A roller bracket of 3 mm aluminium sheet sticks out 48 mm from an upright 3 mm aluminium plate, and is 76 mm wide. Its lower flange needs bracing from beneath, on both sides, against a 200 N knock at its outer end. Below that flange the plate continues for 49 mm, except for a 52 mm wide notch in the middle. A hose covered in slurry runs through the bracket, so dirt should be able to fall away. At two a bracket and three brackets a robot, the year takes 300.

If the lower flange took the knock alone, 200 × 48 / 114 = 84 MPa would act at its weld. Welding softens 5052 there to a yield of about 90 MPa, so the flange needs a triangle under it.

The gusset is laser-cut from 3 mm 5052, like metals being easy to weld. It runs 40 mm out along the flange and 30 mm down the plate, which spreads the root over ten times the flange's own thickness. It stays inside the 49 mm that the plate offers, and beside the notch.

Its outer end is 5 mm high and its lower end 5 mm wide rather than pointed, so the welds have metal to end on. A three-cornered window with 1.5 mm radii takes out the middle and lets dirt through. It is painted after welding.

CAD program (CadQuery, mm):

```python
"""Cage gusset."""

import cadquery as cq

CAGE_T = 3

window = (
    cq.Workplane("XY")
    .polyline([(-7, -6), (-26, -6), (-7, -20)])
    .close()
    .extrude(CAGE_T)
    .edges("|Z")
    .fillet(1.5)
)

gusset = (
    cq.Workplane("XY")
    .polyline([(0, 0), (-40, 0), (-40, -5), (-5, -30), (0, -30)])
    .close()
    .extrude(CAGE_T)
    .cut(window)
)

result = gusset
```
